All the resistance of a hand grip strengthener comes from this one piece, which pulls between a 4 mm rivet and an eye in a steel tab. The eye is 3.6 mm wide and seats the pulling member on a 3.3 mm radius. Between the two centres the distance grows with each squeeze from 40.9 to 55.9 mm at the lightest setting, and from 49.4 to 69.2 mm at the heaviest. The pull should be about 250 N at 55.9 mm and 440 N at 69.2 mm, and must not quite vanish at 40.9 mm. Neighbouring handles leave room for 24 mm across. It is exposed to sweaty hands and should last half a million squeezes; 200,000 are needed a year.

From 250 to 440 N over 13.3 mm is about 14 N/mm, which suits a close-wound extension spring with some initial tension. In spring steel, 3.2 mm wire in 9.5 coils, 23.8 mm outside and narrower toward the ends, gives 14.1 N/mm on 20 N. Fitted, it is stretched 1.5 mm at the shortest distance, so it never rattles.

At 441 N the coil sees 8 × 441 × 20.6 / (π × 3.2³) = 706 MPa, and its inner side, for the curvature, 1.23 times that: about 870 MPa. At the heaviest setting each squeeze starts from 162 N, or 320 MPa. By handbook fatigue values plain drawn spring wire then stands a peak of only about 770 MPa for half a million squeezes, so in that wire the spring misses its life by about 100 MPa. There is no room for thicker wire with the coils it would need. The spring must therefore be wound from silicon-chromium valve spring wire, of the same 3.2 mm and practically the same stiffness, which stands about 900 MPa. That margin is thin, so a fatigue test must follow.

The end coils draw in to hooks of 5.3 mm radius, since a hook as wide as the coil would bend about twice as hard. The knees are 4.8 mm, 1.5 wire diameters. The lower hook stays open, with a 4 mm straight tail, so that it threads the eye. The wire former makes everything in one run, and stress relief and nickel plating follow. Within four hours of plating the springs go into an oven at about 200 °C to drive out hydrogen, which could otherwise snap so hard a wire under load.

The model, in FreeCAD:

```python
"""Main spring: close-wound, but drawn as fitted, stretched 2 mm, so its coils stand slightly apart."""

from math import atan, atan2, cos, degrees, hypot, pi, radians, sin, sqrt
import FreeCAD as App
import Part
from FreeCAD import Vector

PIVOT_HEIGHT = 100.6
LEAN = 5
RIVET_D = 4
HEAD_RIVET = (-7, 53.4)
LIGHT = -29.5
SETTING = 1.5
TAB_L = 6
EYE_TOP = 10.3
EYE_CHAMFER = 0.8
SADDLE_R = 3.3
SADDLE_Y = EYE_TOP + sqrt(SADDLE_R ** 2 - (TAB_L / 2 - EYE_CHAMFER) ** 2)
WIRE, COIL_R, COILS, KNEE_R = 3.2, 10.3, 9.5, 4.8
END_TAPER, END_EASE, END_R = (9.5, 340), (7.5, 60), 5
LOWER_END, UPPER_END = (END_TAPER, END_EASE, (END_R, 157)), (END_EASE, (END_R, 55))
PRESTRETCH = 1.5
LOWER_HOOK, LOWER_TAIL, UPPER_HOOK, UPPER_TAIL_R, UPPER_TAIL = 128, 4, 110, 9, 68  # the lower hook opens wide enough to thread the eye
X_AXIS, Y_AXIS, Z_AXIS = Vector(1, 0, 0), Vector(0, 1, 0), Vector(0, 0, 1)


def shift(x=0, y=0, z=0):
    return App.Placement(Vector(x, y, z), App.Rotation())


def spin(axis, angle):
    return App.Placement(Vector(0, 0, 0), App.Rotation(axis, angle))


def placed(edge, placement):
    edge.Placement = placement
    return edge


def arcs_end(arcs, reach=0):
    """Where arcs (radius, angle) that start along y end, or so far beyond."""
    x, y = 0, reach
    for radius, angle in arcs[::-1]:
        a = radians(angle)
        x, y = (x + radius) * cos(a) - y * sin(a) - radius, (x + radius) * sin(a) + y * cos(a)
    return x, y


def knee(arcs):
    """Where a hook rises from the coil's end: its radius, its angle round the axis, and its height in pitches."""
    x, y = arcs_end(arcs, KNEE_R)
    x, turn = x + COIL_R, sum(angle for _, angle in arcs)
    climb = sum(angle for _, angle in arcs[:-2]) / 360 + arcs_end(arcs[-2:])[1] / (2 * pi * COIL_R)
    return hypot(x, y), turn + (degrees(atan2(y, x)) - turn) % 360, climb


PALM_AT = shift(z=PIVOT_HEIGHT) * spin(X_AXIS, 90) * spin(Z_AXIS, LEAN)
FINGER_AT = shift(z=PIVOT_HEIGHT) * spin(X_AXIS, 90) * spin(Z_AXIS, -LEAN)
UPPER_ANCHOR = (PALM_AT * shift(*HEAD_RIVET)).Base
LOWER_ANCHOR, LIGHT_ANCHOR = ((FINGER_AT * shift(LIGHT - along, SADDLE_Y)).Base for along in (SETTING, 0))
STRETCH = PRESTRETCH + (UPPER_ANCHOR - LOWER_ANCHOR).Length - (UPPER_ANCHOR - LIGHT_ANCHOR).Length
(LOWER_R, LOWER_TURN, LOWER_RISE), (UPPER_R, UPPER_TURN, UPPER_RISE) = knee(LOWER_END), knee(UPPER_END)
TURNS = COILS - (LOWER_TURN + UPPER_TURN) / 360
RISES = LOWER_RISE + TURNS + UPPER_RISE  # pitches from knee to knee
COIL_PITCH = WIRE + STRETCH / RISES
INSIDE_HOOKS = (UPPER_ANCHOR - LOWER_ANCHOR).Length + RIVET_D / 2 + SADDLE_R
UPPER_LEG = INSIDE_HOOKS + WIRE - LOWER_R - UPPER_R - 2 * KNEE_R - RISES * COIL_PITCH


def helix(turns, radius):
    return Part.makeHelix(COIL_PITCH, COIL_PITCH * turns, radius).Edges[0]


def spring_end(arcs, leg, bends, tail=0):
    """From the coil's upper end: a tighter coil if it has one, two flat arcs, the knee, and the hook's leg, bends (radius, angle) and tail."""
    hook_r, turn, _ = knee(arcs)
    at, edges = spin(Z_AXIS, -turn) * shift(COIL_R, 0, TURNS * COIL_PITCH / 2), []
    for radius, angle in arcs[:-2]:
        edges.append(placed(helix(angle / 360, radius), at * shift(-radius)))
        at = at * shift(-radius) * spin(Z_AXIS, angle) * shift(radius, 0, COIL_PITCH * angle / 360)
    at = at * spin(X_AXIS, degrees(atan(COIL_PITCH / (2 * pi * COIL_R))))
    for radius, angle in arcs[-2:]:
        arc = Part.makeCircle(radius, Vector(0, 0, 0), Z_AXIS, 0, angle)
        edges.append(placed(arc, at * shift(-radius)))
        at = at * shift(-radius) * spin(Z_AXIS, angle) * shift(radius)
    start, heading = at.Base, at.Rotation.multVec(Y_AXIS)
    corner, rise = Vector(hook_r, 0, start.z), Vector(0, 0, KNEE_R)
    end = corner + rise
    bend = Part.BezierCurve()
    bend.setPoles([start, start + heading * (0.55 * KNEE_R), corner + rise * 0.45, end])
    edges.append(bend.toShape())
    if leg:
        start, end = end, end + Vector(0, 0, leg)
        edges.append(Part.LineSegment(start, end).toShape())
    lean = 0
    for radius, angle in bends:
        spokes = [
            Vector(cos(radians(a)), 0, sin(radians(a))) * radius
            for a in (lean, lean + angle / 2, lean + angle)
        ]
        centre = end - spokes[0]
        start, end = end, centre + spokes[2]
        edges.append(Part.Arc(start, centre + spokes[1], end).toShape())
        lean += angle
    if tail:
        heading = Vector(-sin(radians(lean)), 0, cos(radians(lean)))
        edges.append(Part.LineSegment(end, end + heading * tail).toShape())
    return edges


def spring_path():
    """The coil's axis is z, its middle the origin."""
    step = TURNS / 20
    coil = [
        placed(
            helix(step, COIL_R),
            spin(Z_AXIS, 180 + LOWER_TURN + 360 * step * k) * shift(z=(step * k - TURNS / 2) * COIL_PITCH),
        )
        for k in range(20)
    ]
    lower = [
        edge.rotated(Vector(0, 0, 0), Y_AXIS, 180)
        for edge in spring_end(LOWER_END, 0, [(LOWER_R, LOWER_HOOK)], LOWER_TAIL)
    ]
    upper = spring_end(UPPER_END, UPPER_LEG, [(UPPER_R, UPPER_HOOK), (UPPER_TAIL_R, UPPER_TAIL)])
    return [*coil, *upper, *lower]


edges = spring_path()
path = Part.Wire(edges)

lower_tail = edges[-1]
tip = lower_tail.LastParameter
profile = Part.Wire([Part.makeCircle(WIRE / 2, lower_tail.valueAt(tip), lower_tail.tangentAt(tip))])

result = path.makePipeShell([profile], True, False)
Part.show(result)
```
